Three doors of a switchgear panel have an inspection window, and behind each a part must hold the glass against the door's inner face without narrowing the 282 x 178 mm view. The pane measures 300 x 194 x 10 mm and weighs 0.300 × 0.194 × 0.010 × 2500 = 1.5 kg; it lies in a rubber surround of the same thickness, 342 x 236 mm outside, and four 5 mm studs on a rectangle of 320 x 214 mm, centred on the window, stand 18 mm out of the door's inner face. Pressure from an internal arc pushes the glass outward onto a steel lattice in the door, so only weight and the door's swing act on this part; condensation occurs, and 1800 are needed a year.

With arc pressure going the other way, into the lattice, a flat frame of 2 mm coated steel is enough to keep the pane in place. It is laser cut and needs no bend or paint.

The outside, 342 x 236 mm, matches the rubber surround. The opening equals the 282 x 178 mm view, so the frame hides nothing, and it laps the glass by 9 mm at the sides and 8 mm at top and bottom. Pane and rubber are equally thick, so the frame lies flat on both.

Four 5.5 mm holes fit over the studs with 0.5 mm of play. Glass and frame take up 12 of the studs' 18 mm, which leaves 6 mm for a nut. A frame of 4 mm would leave only 4 mm, less than the height of an ordinary M5 flange nut.

The model, in FreeCAD:

```python
"""Window retainer."""

import FreeCAD as App
import Part
from FreeCAD import Vector

BOTH = (-1, 1)
CLEAR = {3: 3.4, 4: 4.5, 5: 5.5, 6: 6.6, 8: 9, 10: 11, 12: 13.5}  # clearance hole by thread
T = 2
FRAME_W = 342
FRAME_H = 236
STUD_EDGE = 11
SIGHT_W, SIGHT_H = 282, 178


def corners(dx, dy, z=0):
    return [Vector(i * dx / 2, j * dy / 2, z) for i in BOTH for j in BOTH]


def pad(w, h, r, z0, z1):
    """A rectangle with round corners, from z0 to z1."""
    box = Part.makeBox(w, h, z1 - z0, Vector(-w / 2, -h / 2, z0))
    upright = [e for e in box.Edges if e.BoundBox.ZLength > (z1 - z0) / 2]
    return box.makeFillet(r, upright)


def holes(d, depth, points):
    """Through holes along z, from each point up."""
    return [Part.makeCylinder(d / 2, depth, point) for point in points]


WINDOW_STUDS = corners(FRAME_W - 2 * STUD_EDGE, FRAME_H - 2 * STUD_EDGE, -T)

frame = pad(FRAME_W, FRAME_H, 4, -T, 0)
frame = frame.cut(pad(SIGHT_W, SIGHT_H, 2, -T, 0))
frame = frame.cut(holes(CLEAR[5], T, WINDOW_STUDS))

result = frame.removeSplitter()
Part.show(result)
```
